Main link of a desktop robot arm, from shoulder to elbow. Datum: shoulder axis; z to the elbow, x forward, y across.

- Shoulder: 4 mm pin through a fixed lug, y = ±4. A crank turns beyond y = −10.2.
- Servo horn on the +y side, face at y = 16.6: 20 mm long, hub 8.3, tips 5 mm wide, screws at z = ±7.5.
- Elbow at z = 120: a forearm 8 mm thick at y = 0 and a triangle at y = 10 to 15.8 turn on one 4 mm tube, y = −12.5 to 18. An M3 screw clamps it against a 4 × 4 mm insert beyond.
- A rod at y = 18 to 23 passes 6.1 mm from the elbow axis.
- At full lean another rod, y = 16.5 to 21.5, passes 4.6 mm behind the shoulder axis.
- Loads: 1.0 N m in bending from the shoulder servo, 1.0 N m in twist from the base servo.
- 20 a year.

Twist decides the section. Two bare rails, 3 × 9 mm, have about a quarter of the torsion constant that they have with a web between them. So a 5 mm web joins them behind a channel 4 mm deep, 14 mm wide over all. Stall in twist then gives 1000 × 5 / 520, about 10 MPa, and stall in bending about the same.

PLA, printed solid on the flat front, puts the layers along the arm. The pivot holes are reamed in line.

The foot is a fork with an 8.4 mm slot over the lug and a pocket for the horn. On the +y side its back is cut away where the rod passes: to 4.3 mm behind the axis, and to 1.5 mm beside the horn.

The head has three prongs, so forearm and triangle are each held on both sides. The tube slips through the first two and is gripped in the last, against the insert. That last prong is rounded to 5.7 mm about the elbow, under the passing rod.

The part in CadQuery (millimetres):

```python
"""Upper arm."""

import math
import cadquery as cq

UPPER_L = 120
HEAD_D = 5.6
HEAD_LAND = 0.35
SINK_R = HEAD_D / 2 + HEAD_LAND
PIVOT_HOLE, BUSH_HOLE = 4.03, 3.97  # reamed: to run on tube or pin, and to grip the tube
MOUTH = 0.3  # their lead-in
GAP = 0.2  # between two links
EDGE = 0.6
LEAD_IN = 0.4
PUSH_FIT = 0.2
SERVO_UP = 10
SERVO_EAR_T = 2.5
SERVO_COLLAR_H = 1.6
SERVO_SPLINE_H = 3.8
SERVO_TOP = SERVO_UP + SERVO_COLLAR_H + SERVO_SPLINE_H
HORN_CAP = 1.2  # over the spline's end
HORN_REACH, HORN_T, HORN_TIP, HORN_HUB = 10, 2, 5, 8.3  # double horn, trimmed
HORN_HOLES = (HORN_TIP / 2 - HORN_REACH, HORN_REACH - HORN_TIP / 2)
HORN_SCREW_L = 8
HORN_PILOT = 1.7
HORN_PILOT_DEEP = HORN_SCREW_L - HORN_T + 1
HORN_FLOAT = 0.4  # each horn is screwed to its link and slides on the spline, so that the servo takes no thrust
HORN_TOP = SERVO_TOP + HORN_FLOAT + HORN_CAP
CHEEK_IN, CHEEK_OUT = 25, 30
LUG_T = 8
PAD_H = 1.1
SERVO_Y = CHEEK_OUT + PAD_H + SERVO_EAR_T
HORN_Y = SERVO_Y - HORN_TOP  # floor of the horn pockets
ARM_FRONT, ARM_BACK = 7.5, -1.5
RAIL_OUT, RAIL_IN = 7, 4
CHANNEL_DEEP = 4  # a web joins the rails behind it, against twist
FOOT_NEAR, FOOT_FAR, FOOT_DROP = -10, 19.5, 5
FORK_SLOT, FORK_TOP, RAILS_FROM, RAILS_TO = LUG_T / 2 + GAP, 17, 25, 86
BRIDGE_TOP, GUSSET_FROM = 93, 70
PRONG_IN, PRONG_OUT, PRONG_R = 5.8, 9.8, 7
FAR_PRONG_BOSS, FAR_PRONG_IN, FAR_PRONG_OUT, FAR_PRONG_R = 16, 18, 22, 5.7
ELBOW_HEAD_Y, ELBOW_GAP = -14, 0.15
ROD_ROOM_X, ROD_ROOM_Y = -4.3, 15.7  # the rear rod passes the foot here at full lean
FORE_T = 8
FORE_HUB_D = 12
DIAGONAL = math.sqrt(0.5)


def prism(plane, origin, points, length):
    """A polygon on this plane, extruded along its normal."""
    return cq.Workplane(plane, origin=origin).polyline(points).close().extrude(length)


def bore(y, z, d, depth, mouth=LEAD_IN):
    """A hole along y with a chamfered mouth; a negative depth runs towards -y."""
    r = d / 2
    profile = [(0, 0), (r + mouth, 0), (r, math.copysign(mouth, depth)), (r, depth), (0, depth)]
    return cq.Workplane("XY", origin=(0, y, z)).polyline(profile).close().revolve(360, (0, 0), (0, 1))


def running(y, z, depth, mouth=MOUTH):
    """A reamed hole through a link, with a lead-in at both ends."""
    r = PIVOT_HOLE / 2
    profile = [(0, 0), (r + mouth, 0), (r, mouth), (r, depth - MOUTH), (r + MOUTH, depth), (0, depth)]
    return cq.Workplane("XY", origin=(0, y, z)).polyline(profile).close().revolve(360, (0, 0), (0, 1))


def pivot(y, z, depth):
    """A hole that runs on a brass bush and takes the head of its screw."""
    return running(y, z, depth, SINK_R - PIVOT_HOLE / 2)


def slot(left, right, floor, mouth):
    """The outline of a slot whose mouth is chamfered."""
    throat = mouth - math.copysign(EDGE, mouth - floor)
    return [(left, floor), (right, floor), (right, throat), (right + EDGE, mouth), (left - EDGE, mouth), (left, throat)]


def way_out(centre, r, inside, outside):
    """Where the line from a point inside a circle to one outside crosses it."""
    start = cq.Vector(*inside)
    way = (cq.Vector(*outside) - start).normalized()
    arm = start - cq.Vector(*centre)
    along = arm.dot(way)
    end = start + way * (math.sqrt(along**2 + r**2 - arm.dot(arm)) - along)
    return end.x, end.y


def horn_pocket(y, deep):
    """Locates a horn on a floor at y."""
    floor = cq.Workplane(cq.Plane((0, y, 0), (0, 0, 1), (0, 1, 0)))
    end, root, half = HORN_REACH - HORN_TIP / 2, 0.4 * HORN_HUB + PUSH_FIT, HORN_TIP / 2 + PUSH_FIT
    blades = (
        floor.moveTo(end, -half)
        .threePointArc((end + half, 0), (end, half))
        .lineTo(0, root)
        .lineTo(-end, half)
        .threePointArc((-end - half, 0), (-end, -half))
        .lineTo(0, -root)
        .close()
        .extrude(deep)
    )
    return blades.union(floor.circle(HORN_HUB / 2 + PUSH_FIT).extrude(deep))


top, low, cheek = UPPER_L + PRONG_R, -FOOT_DROP - ARM_FRONT, FORE_T / 2 + ELBOW_GAP
neck = UPPER_L - FORE_HUB_D / 2 - 1

# seen from the front
arm = prism("YZ", (-ARM_FRONT, 0, 0), [
    (FOOT_NEAR, low), (FOOT_FAR, low), (FOOT_FAR, FORK_TOP), (RAIL_OUT + 4, FORK_TOP + 4), (RAIL_OUT, RAILS_FROM), (RAIL_OUT, GUSSET_FROM),
    (FAR_PRONG_OUT, RAILS_TO), (FAR_PRONG_OUT, top), (ELBOW_HEAD_Y, top), (ELBOW_HEAD_Y, neck), (-PRONG_OUT, BRIDGE_TOP),
    (-PRONG_OUT, RAILS_TO + 2), (-RAIL_OUT, RAILS_TO), (-RAIL_OUT, RAILS_FROM), (FOOT_NEAR, RAILS_FROM - 3),
], 2 * ARM_FRONT)
for opening in (
    slot(-FORK_SLOT, FORK_SLOT, FORK_TOP, low),  # fork over the turret's lug
    [(RAIL_OUT, GUSSET_FROM + 3), (FAR_PRONG_OUT - 3.5, RAILS_TO - 0.5), (RAIL_OUT, RAILS_TO - 0.5)],
    [(-PRONG_IN, BRIDGE_TOP), (PRONG_IN, BRIDGE_TOP), (PRONG_IN, neck - 2), (cheek, neck), (-cheek, neck), (-PRONG_IN, neck - 2)],
    slot(-cheek, cheek, neck, top),  # for the forearm
    [(PRONG_OUT, BRIDGE_TOP), (FAR_PRONG_IN, BRIDGE_TOP), (FAR_PRONG_IN, neck - 2), (FAR_PRONG_BOSS, neck), (PRONG_OUT, neck)],
    slot(PRONG_OUT, FAR_PRONG_BOSS, neck, top),  # for the triangle
):
    arm = arm.cut(prism("YZ", (-ARM_FRONT, 0, 0), opening, 2 * ARM_FRONT))

# seen from the side: round ends, leaving the front at 45 degrees
head_x = ARM_FRONT - PRONG_R
nape = way_out((head_x, UPPER_L), PRONG_R, (ARM_FRONT - 2 * PRONG_R + 0.1, UPPER_L - 1), (ARM_BACK - 1.5, BRIDGE_TOP))
side = (
    cq.Workplane("XZ", origin=(0, CHEEK_IN, 0))
    .moveTo(-ARM_FRONT, -FOOT_DROP)
    .threePointArc((0, low), (DIAGONAL * ARM_FRONT, -FOOT_DROP - DIAGONAL * ARM_FRONT))
    .lineTo(ARM_FRONT, -FOOT_DROP - (2 * DIAGONAL - 1) * ARM_FRONT)
    .lineTo(ARM_FRONT, UPPER_L + (2 * DIAGONAL - 1) * PRONG_R)
    .lineTo(head_x + DIAGONAL * PRONG_R, UPPER_L + DIAGONAL * PRONG_R)
    .threePointArc((head_x, top), nape)
    .lineTo(ARM_BACK - 1.5, BRIDGE_TOP)
    .lineTo(ARM_BACK, RAILS_TO)
    .lineTo(ARM_BACK, RAILS_FROM)
    .lineTo(-ARM_FRONT, FOOT_DROP)
    .close()
    .extrude(2 * CHEEK_IN)
)
arm = arm.intersect(side)

# bevel along the screw's boss
arm = arm.cut(prism("XY", (0, 0, BRIDGE_TOP), [
    (ARM_FRONT + PRONG_OUT + ELBOW_HEAD_Y, ELBOW_HEAD_Y), (ARM_FRONT, ELBOW_HEAD_Y), (ARM_FRONT, -PRONG_OUT),
], top - BRIDGE_TOP))

# channel between the rails
channel = (
    cq.Workplane("YZ", origin=(ARM_FRONT, 0, (RAILS_FROM + RAILS_TO) / 2))
    .rect(2 * RAIL_IN, RAILS_TO - RAILS_FROM - 1)
    .extrude(-CHANNEL_DEEP)
    .edges("|X")
    .fillet(1)
)
arm = arm.cut(channel)

# the far prong is lower: the upper rod passes over it
corner = FAR_PRONG_R * DIAGONAL
far_nape = way_out((0, 0), FAR_PRONG_R, (0.1 - FAR_PRONG_R, -0.6), (ARM_BACK - 1.5, BRIDGE_TOP - UPPER_L))
rod_room = (
    cq.Workplane("XZ", origin=(0, FAR_PRONG_OUT, UPPER_L))
    .moveTo(corner, corner)
    .lineTo(CHEEK_IN, 2 * corner - CHEEK_IN)
    .lineTo(CHEEK_IN, PRONG_R)
    .lineTo(-PRONG_R, PRONG_R)
    .lineTo(-PRONG_R, BRIDGE_TOP - UPPER_L)
    .lineTo(ARM_BACK - 1.5, BRIDGE_TOP - UPPER_L)
    .lineTo(*far_nape)
    .threePointArc((0, FAR_PRONG_R), (corner, corner))
    .close()
    .extrude(FAR_PRONG_OUT - FAR_PRONG_BOSS + EDGE)
)
arm = arm.cut(rod_room)

# the triangle dips in here at full lean
arm = arm.cut(prism("XZ", (0, FAR_PRONG_IN, 0), [
    (-PRONG_R, RAILS_TO), (ARM_BACK, RAILS_TO), (0, BRIDGE_TOP), (-PRONG_R, BRIDGE_TOP),
], FAR_PRONG_IN - PRONG_OUT))

# horn pocket with an eased mouth; two pilots take the horn's screws
arm = arm.cut(horn_pocket(HORN_Y, FOOT_FAR - HORN_Y))
for z in HORN_HOLES:
    arm = arm.cut(bore(HORN_Y, z, HORN_PILOT, -HORN_PILOT_DEEP, MOUTH))
pocket_x, pocket_z = HORN_HUB / 2 + 2 * PUSH_FIT, HORN_REACH + 2 * PUSH_FIT
arm = arm.edges(
    cq.selectors.BoxSelector((-pocket_x, FOOT_FAR - 0.1, -pocket_z), (pocket_x, FOOT_FAR + 0.1, pocket_z), boundingbox=True)
).chamfer(LEAD_IN)

# room for the rear rod
arm = arm.cut(prism("XY", (0, 0, low), [
    (-ARM_FRONT, ROD_ROOM_Y), (ROD_ROOM_X, ROD_ROOM_Y), (ROD_ROOM_X, HORN_Y), (ARM_BACK, HORN_Y), (ARM_BACK, FOOT_FAR), (-ARM_FRONT, FOOT_FAR),
], RAILS_FROM - low))

arm = arm.cut(running(FOOT_NEAR, 0, -FOOT_NEAR - FORK_SLOT))
arm = arm.cut(running(FORK_SLOT, 0, HORN_Y - FORK_SLOT))
arm = arm.cut(pivot(ELBOW_HEAD_Y, UPPER_L, -ELBOW_HEAD_Y - cheek))
arm = arm.cut(running(cheek, UPPER_L, PRONG_OUT - cheek))
# grips a bush, against an insert that is melted in from the other side, flush with the face
arm = arm.cut(bore(FAR_PRONG_BOSS, UPPER_L, BUSH_HOLE, FAR_PRONG_OUT - FAR_PRONG_BOSS, MOUTH))

result = arm
```
